People should see a delivery robot's state from behind and from both sides, by a band of blue light round its head. Design the translucent cover over the lamps. The head slopes 24°: s runs down the slope to the front, y across, h square to it. An LED strip 10 mm wide, centred at h -40, follows a metal rail round the back and both sides, and at the back its face lies at s -104. It ends on both sides at s 14, where its face lies at y ±183. The rail and the bracket behind it have screw holes at y ±35 and ±105, h -29.5, and the rail's outer face there is s -102. Covers border the band above at h -24 and below at h -52 at the back, and the band tapers out at s 30. The outside continues the head's skin, near s -130 at the back. It sees only wiping and knocks, and 3,000 are built yearly.

The cover must spread the light of a strip into an even band, and survive a trolley's edge. I choose diffusing blue polycarbonate for its toughness and mould it in one piece round the back and sides, so that no joint shows as a dark line.

The wall is 3 mm. At the back it stands a little over 20 mm from the LEDs, which gives the light room to spread. At the sides only 9 to 12 mm are left, so the band may look brighter along its middle there; this must be checked on a lit sample before the mould is cut. Four bosses reach in to the rail and take 2.9 mm tapping screws from inside, so none shows. The same screws clamp the rail to its bracket.

The screws alone would not hold the sides well enough for wiping. Each runs on for some 200 mm past its last screw, 27 mm high and 3 mm thick, and 1 N near its free end would bend it in by about 13 mm, on to the LEDs 12 mm behind. I therefore ask the bracket's designer for a tab on each side, from s 16 to 26, just past the strip's end. It reaches out from the bracket's top and down to h -32, with its face 2 mm inside the wall; any lower or further out, it would catch the cover below the band, which slides on first. Clear acrylic foam tape, 10 x 5 mm and 2 mm thick, sticks the side to the tab. The side is soft enough to be held off the tape while the cover slides on, and once stuck it gives only some 0.3 mm per newton. A cloth pressed on with 10 N thus moves it 3 mm, and the LEDs are at least 9 mm away. A boss there would not do: drawn along the slope, it would run some 80 mm along the wall, in front of the LEDs. The tab may dim the band's tip, which lies past the strip's end; the lit sample must show this too. The bracket has no such tabs yet, and until it has, the sides are not held well enough for wiping.

The part leaves its mould rearward along the slope. Its upper and lower edges therefore close in by 0.6° towards the front, and the seams follow them with 0.6 mm gaps. At the back the band is about 27 mm high.

CAD program (build123d, mm):

```python
"""Light bar, in the robot's axes: x forward, y to the left, z up from the floor. HEAD holds the brief's s, y and h, which start at x 0, z 1033."""

import math
from collections import namedtuple
from build123d import *

WALL = 3
SEAM = 0.6
DRAFT = 0.6
FULL = 4.2  # fullness of the plan's corners: 2 is an ellipse
HULL = [(10, -267, 263, 221), (100, -270, 268, 224), (170, -273, 270, 226), (260, -274, 267, 227), (380, -272, 261, 227), (475, -267, 255, 226),
        (570, -261, 248, 225), (720, -251, 238, 222), (800, -245, 232, 219), (850, -240, 226, 217), (890, -230, 216, 213), (925, -210, 203, 209),
        (975, -174, 175, 201), (1010, -149, 154, 195), (1036, -138, 139, 190), (1060, -132, 125, 184), (1072, -124, 118, 180), (1083, -111, 112, 176),
        (1100, -84, 102, 169)]
HEAD_SLOPE, HEAD_Z = 24, 1033
HEAD = Plane((0, 0, HEAD_Z), x_dir=(math.cos(math.radians(HEAD_SLOPE)), 0, -math.sin(math.radians(HEAD_SLOPE))),
             z_dir=(math.sin(math.radians(HEAD_SLOPE)), 0, math.cos(math.radians(HEAD_SLOPE))))
LIGHT_HIGH, LIGHT_LOW, LIGHT_BACK = -24, -52, -130  # its edges at the back; they close in by the draft
LIGHT_END = [(30, -25.7), (26, -35), (12, -45), (-12, -50.8)]
SHEET_T = 2
BRACKET_BACK = -100
LIGHT_SCREWS = [(y, -29.5) for y in (-105, -35, 35, 105)]
BOSS = (5.5, 2.6)
BOSS_DRAFT = 0.5
PEG = (8.3, 6.3)
Moulding = namedtuple("Moulding", "outer room keep cuts slides slide_ways", defaults=((), (), ()))
Y = Vector(0, 1, 0)
FAR = 400


def tangent(angle):
    return math.tan(math.radians(angle))


def steps(first, last, pitch):
    count = round(abs(last - first) / pitch)
    return [first + (last - first) * k / count for k in range(count + 1)]


def row_at(rows, z):
    """The row at height z, on fair curves through the given rows that never overshoot them."""
    k = max(0, min(len(rows) - 2, sum(r[0] <= z for r in rows) - 1))
    rate = lambda a, i: (rows[a + 1][i] - rows[a][i]) / (rows[a + 1][0] - rows[a][0])

    def slope(a, i):
        p, q = rate(max(a - 1, 0), i), rate(min(a, len(rows) - 2), i)
        return 2 * p * q / (p + q) if p * q > 0 else 0

    h = rows[k + 1][0] - rows[k][0]
    t = (z - rows[k][0]) / h
    return [(1 + 2 * t) * (1 - t) ** 2 * rows[k][i] + t * (1 - t) ** 2 * h * slope(k, i) + t * t * (3 - 2 * t) * rows[k + 1][i] + t * t * (t - 1) * h * slope(k + 1, i)
            for i in range(1, len(rows[0]))]


def full_circle(angle, fullness):
    c, s = math.cos(math.radians(angle)), math.sin(math.radians(angle))
    r = (abs(c) ** fullness + abs(s) ** fullness) ** (-1 / fullness)
    return r * c, r * s


def skin_point(rows, angle, z):
    """The point of a body at height z: angle 0 is its front, 90 its left side, 180 its back."""
    rear, front, half = row_at(rows, z)
    u, v = full_circle(angle, FULL)
    return Vector((rear + front) / 2 + u * (front - rear) / 2, v * half, z)


def sunk(surface, a, z, depth):
    """The point of surface(a, z) that lies depth under it."""
    normal = (surface(a + 0.2, z) - surface(a - 0.2, z)).cross(surface(a, z + 2) - surface(a, z - 2)).normalized()
    return surface(a, z) - normal * depth


def lofted(surface, angles, heights, depth=0.0, closing=lambda points: []):
    """A solid lofted through level sections of a surface, each a spline that straight lines close."""
    sections = []
    for z in heights:
        points = [sunk(surface, a, z, depth) for a in angles]
        if z in (heights[0], heights[-1]):
            points = [Vector(p.X, p.Y, z) for p in points]
        corners = [points[-1], *closing(points), points[0]]
        sections.append(Wire([Edge.make_spline(points, parameters=list(range(len(points)))), *(Edge.make_line(a, b) for a, b in zip(corners, corners[1:]))]))
    return Solid.make_loft(sections)


def body(rows, angles, heights, depth=0.0):
    return lofted(lambda a, z: skin_point(rows, a, z), steps(*angles, 6), heights, depth)


def outline(*runs):
    """A face from runs of points, joined by straight lines; a run of three or more is a spline."""
    with BuildSketch(mode=Mode.PRIVATE) as sketch:
        with BuildLine():
            for run, following in zip(runs, runs[1:] + runs[:1]):
                if len(run) > 1:
                    (Spline if len(run) > 2 else Line)(*run)
                if math.dist(run[-1], following[0]) > 1e-6:
                    Line(run[-1], following[0])
        make_face()
    return sketch.sketch.face()


def across(face, y0=-FAR, y1=FAR):
    """A side view (x, z), extruded across the robot."""
    return Solid.extrude(Plane.XZ.offset(-y0) * face, Y * (y1 - y0))


def beside(points, gap):
    """The run of points moved by gap to its left."""
    moved = []
    for k, (x, z) in enumerate(points):
        (ax, az), (bx, bz) = points[max(k - 1, 0)], points[min(k + 1, len(points) - 1)]
        length = math.hypot(bx - ax, bz - az)
        moved.append((x - gap * (bz - az) / length, z + gap * (bx - ax) / length))
    return moved


def head_point(s, y, h):
    return HEAD.from_local_coords((s, y, h))


def head_xz(s, h):
    return head_point(s, 0, h).X, head_point(s, 0, h).Z


def pin(at, way, d, length, draft=0.0):
    """A round pin from at along way, d across at its start; it grows by its draft."""
    plane = Plane(Vector(at), z_dir=way)
    return Solid.make_cone(d / 2, d / 2 + length * tangent(draft), length, plane) if draft else Solid.make_cylinder(d / 2, length, plane)


def collar(at, way, size=PEG, length=70, draft=DRAFT):
    """A thin tube, drafted inside and out, from its tip at, along way into the wall."""
    return pin(at, way, size[0], length, draft).cut(pin(at, way, size[1], length, -draft))


def boss(at, way, length=70):
    """A screw boss, cored down to the wall."""
    return collar(at, way, BOSS, length, BOSS_DRAFT)


HEAD_ROWS = steps(940, 1096, 6)
GAP = SEAM / 2


def light_top(s, gap):
    return head_xz(s, LIGHT_HIGH - (s - LIGHT_BACK) * tangent(DRAFT) + gap)


def light_foot(s, gap):
    return head_xz(s, LIGHT_LOW + (s - LIGHT_BACK) * tangent(DRAFT) - gap)


def light_edge(gap):
    return [light_top(LIGHT_END[0][0] + gap, -GAP), *[head_xz(s, h) for s, h in beside(LIGHT_END, gap)[1:-1]], light_foot(LIGHT_END[-1][0], gap)]


def light_bar_shape():
    """Near each front end its plain wall is to be taped to a tab, which the bracket still needs."""
    keep = across(outline(light_edge(-GAP), [light_foot(-FAR, -GAP)], [light_top(-FAR, -GAP)]))
    bosses = [boss(head_point(BRACKET_BACK - SHEET_T, y, h), -HEAD.x_dir) for y, h in LIGHT_SCREWS]
    return Moulding(body(HULL, (48, 312), HEAD_ROWS), body(HULL, (48, 312), HEAD_ROWS, WALL).cut(*bosses), keep)


shape = light_bar_shape()

with BuildPart() as cover:
    add(shape.outer)
    add(shape.keep, mode=Mode.INTERSECT)
    add(shape.room, mode=Mode.SUBTRACT)
    if shape.cuts or shape.slides:
        add([*shape.cuts, *shape.slides], mode=Mode.SUBTRACT)

result = cover.part
```
